The turntable of our ride needs a cross-link. Two upright steel ribs run fore and aft on its 10 mm steel plate, with their inner faces at x ±157 mm from the turning axis. They are 63.9 mm tall. Two leg posts stand outside them at x ±292, y 160. When someone stands at the side of the footrest, 1,300 N acts 250 mm off centre, and that 325 N·m must cross between the ribs without folding the plate.

Put the link close to y 160. Bolt heads end at y 149 and a gear motor's flange begins at y 182. The skin's underside is 64 mm above the plate. The ride works indoors. We need 50 a year.

The link has to be stiff in height and thin fore and aft, so it's a plate on edge. It fills the 314 mm between the ribs and matches their 63.9 mm height, just under the skin.

At 6 mm thick its section modulus is 6 × 63.9² / 6 = 4,080 mm³. If it took the whole 325 N·m alone, the stress would be 80 MPa, well inside S235's 235 MPa. In practice the plate under it helps. The thickness also leaves room for welding between the bolt heads and the motor flange.

S235 welds directly to the ribs and plate. The piece is laser cut as a plain rectangle with no holes or bends, so square ends locate it between the ribs.

The model, in FreeCAD:

```python
"""Middle rib, drawn lying flat: x runs across the ride from the turning axis, y is the height over the floor, with the
turntable plate's top at 152, and z is the thickness. On the ride, z = 0 stands at the brief's y 165, and z runs toward the bolt heads."""

import FreeCAD as App
import Part
from FreeCAD import Vector

DECK_Z = 220

WALL = 4
BOND = 0.12
TABLE_Z, TABLE_T = 142, 10
TABLE_TOP = TABLE_Z + TABLE_T
RIB_T = 6
RIB_TOP = DECK_Z - WALL - BOND
CHORD_X = 160

half = CHORD_X - RIB_T / 2

result = Part.makeBox(2 * half, RIB_TOP - TABLE_TOP, RIB_T, Vector(-half, TABLE_TOP, 0))
Part.show(result)
```
